The gripper of a handling arm turns about a vertical wrist, and this part lets a caliper park it and a stop limit it.

All positions are from the wrist's axis. The part is clamped between two 110 mm flanges by eight M8 screws on a 92 mm circle, centred on a 39.9 mm spigot and located by a 6 mm dowel at 46 mm radius. The caliper's pads have 24 mm linings centred at 98 mm. Its jaws are 75 mm wide and 16 mm apart, and each lining stands 3 mm in from its jaw and needs 2 mm of clearance. The piece joining the jaws begins at 136.5 mm.

Turning must end 150° either way from the middle, where a 26 mm buffer on each face meets the jaws; an M8 bolt holds both. In the middle position the dowel stands 90° clockwise from the caliper, seen from above. Braking takes 160 N·m; a stop may peak at an estimated 8.7 kN.

The jaws leave 16 mm. With 5 mm on each side for lining and clearance, 6 mm remains for the disc. That is thick enough because the pads press from both faces and cancel out. A diameter of 220 mm just covers the linings, which reach 98 + 12 = 110 mm, and stays 26.5 mm clear of the caliper's bridge.

It is laser-cut from S355 plate, with a 40.1 mm centre hole, eight 9 mm holes and a reamed hole for the dowel.

A ninth 9 mm hole carries the stop's bolt. Half a jaw plus half a buffer is 50.5 mm; for contact at 150° the bolt must sit at 50.5 / sin 30° = 101 mm. It lies 90° clockwise from the dowel, seen from above, which puts it opposite the caliper in the middle position. The hole lies in the lining's track but never gets under a pad, as the jaw stops it first.

With a buffer on each face the blow stays in the disc's plane. On the bolt, 8.7 kN / (8 x 6 mm) is 181 MPa, which is why it is S355.

CAD program (FreeCAD, mm):

```python
"""Wrist disc."""

import math
import FreeCAD as App
import Part
from FreeCAD import Vector

SWING = 150  # each way from the middle
WRIST_MIDDLE = 90  # from the dowel clockwise to the stop's bolt, which is opposite the caliper in the middle position
CLEAR = {4: 4.5, 5: 5.5, 6: 6.6, 8: 9, 10: 11, 12: 13.5, 16: 17.5}
PILOT_PLAY = 0.1
DOWEL_FIT = 0.03  # tight in one piece and free in the other
WRIST_DOWEL_D = 6
PILOT_D = 40
TOOL_PCD = 92
WRIST_DISC_D = 220
PEG_BUFFER_D = 26
DISC_T = 6
BRAKE_W = 75


def sin(degrees):
    return math.sin(math.radians(degrees))


def cos(degrees):
    return math.cos(math.radians(degrees))


def polar(radius, angle):
    return Vector(radius * cos(angle), radius * sin(angle), 0)


def circle(diameter, count, start=0):
    return [polar(diameter / 2, start + 360 * k / count) for k in range(count)]


WRIST_DOWEL_AT = Vector(TOOL_PCD / 2, 0, 0)
WRIST_PEG = polar((BRAKE_W + PEG_BUFFER_D) / 2 / sin(180 - SWING), -WRIST_MIDDLE)  # its buffers meet the caliper's two jaws at SWING each way
TOOL_HOLES = circle(TOOL_PCD, 8, 22.5)
diameter = WRIST_DISC_D
pilot = PILOT_D
holes = [*TOOL_HOLES, WRIST_PEG]
screw = 8
dowel_d = WRIST_DOWEL_D
dowel_at = WRIST_DOWEL_AT


def hole(d, at):
    return Part.makeCylinder(d / 2, DISC_T + 2, at - Vector(0, 0, 1))


disc = Part.makeCylinder(diameter / 2, DISC_T)
disc = disc.cut(hole(pilot + PILOT_PLAY, Vector(0, 0, 0)))
for at in holes:
    disc = disc.cut(hole(CLEAR[screw], at))
disc = disc.cut(hole(dowel_d + DOWEL_FIT, dowel_at))

result = disc
Part.show(result)
```
